In a sprue picker an air cylinder lies inside a sliding beam, and its rod must be tied to the fixed pedestal outside. Design the tie. Sizes are from the rod's axis, sideways toward the pedestal and upward.

- The rod end carries a 12 mm sleeve, 10.1 mm long, between two nuts 16 mm across flats. The rod may run 0.5 mm off line and must not be bent.
- The beam's wall stands from 38 to 50 mm sideways. Its slot is 34 mm high, centred 48 mm up, and 145 mm long for a 125 mm stroke.
- The pedestal's plate begins 66 mm sideways. It is 12 mm thick and may be drilled and pocketed.
- Inside the beam, a hose bracket's underside is 66 mm up, and the floor is 18 mm down.
- Load: 295 N one way and 247 N the other along the rod, a million times a year. 150 needed.

The rod lies 48 mm below the slot. A straight tie would reach the wall too low to pass through it, so the part runs level through the slot and then cranks down to the rod.

It is milled from 10 mm C45 steel and blackened. The level arm is 28 mm high, which leaves 3 mm above and below in the slot and 4 mm under the hose bracket. At 10 mm thick it keeps 5 mm to each end of the slot.

The most stressed place is the 11 mm limb behind the wall. There 295 N acts 30 mm below and about 28 mm to the side: 48 MPa in bending and 35 MPa in torsion, about 77 MPa together, which is low for C45 under repeated load.

The rod's hole is 13 mm, so the 12 mm sleeve floats by 0.5 mm all round. The foot sits 3 mm deep in a pocket of the pedestal's plate, which takes the twist off its two M5 screws.

The model, in FreeCAD:

```python
"""Driver. x runs along the rod, y sideways toward the pedestal and z upward; the rod's axis lies at y = 20, z = -48."""

import math
import FreeCAD as App
import Part
from FreeCAD import Vector

X = Vector(1, 0, 0)
Y = Vector(0, 1, 0)
PLATE = 12
HEAD_Y = 86  # near face of the pedestal's plate
WALL_Y = 58  # inner face of the beam's wall
DRIVER_X, DRIVER_T, DRIVER_H, DRIVER_SEAT = -105, 10, 28, 3
ROD_AT, ROD_SLEEVE, ROD_FLOAT = (20, -48), 12, (0.1, 0.5)  # the rod floats in the driver, along and across
SCREW_M, SCREW_LENGTH, SCREW_PITCH, SCREW_CORE = 5, 16, 0.8, 4.2
DRILL_POINT = 140


def point_of(d, angle=DRILL_POINT):
    return d / 2 / math.tan(math.radians(angle / 2))


def tap(spot, way, m, core, pitch, depth):
    """A blind tapped hole, drilled three pitches deeper."""
    deep = depth + 3 * pitch
    thread = Part.makeCylinder(m / 2, depth, spot, way)
    drilled = Part.makeCylinder(core / 2, deep, spot, way)
    point = Part.makeCone(core / 2, 0, point_of(core), spot + way * deep, way)
    return thread.multiFuse([drilled, point]).removeSplitter()


thread_depth = math.ceil(SCREW_M + 0.5 + SCREW_LENGTH - (PLATE - DRIVER_SEAT) + 1.5 * SCREW_PITCH)

y, z = ROD_AT
half, foot = DRIVER_H / 2, HEAD_Y + DRIVER_SEAT
outline = [(foot, -half), (foot, half), (42, half), (42, -18), (y - 10, z + 8), (y - 10, z - 9),
           (y + 12, z - 9), (WALL_Y - 5, -36), (WALL_Y - 5, -half)]
corners = [Vector(DRIVER_X, a, b) for a, b in outline]
driver = Part.Face(Part.makePolygon(corners + corners[:1])).extrude(X * DRIVER_T)

# corners of the outline, except those at the foot
middle = DRIVER_X + DRIVER_T / 2
rounded = [e for e in driver.Edges if abs(e.CenterOfMass.x - middle) < 0.001 and e.CenterOfMass.y < HEAD_Y]
driver = driver.makeFillet(5.5, rounded)

driver = driver.cut(Part.makeCylinder(ROD_SLEEVE / 2 + ROD_FLOAT[1], DRIVER_T + 2, Vector(DRIVER_X - 1, y, z), X))
for s in (-1, 1):
    spot = Vector(middle, foot, s * DRIVER_H / 4)
    driver = driver.cut(tap(spot, -Y, SCREW_M, SCREW_CORE, SCREW_PITCH, thread_depth))

result = driver
Part.show(result)
```
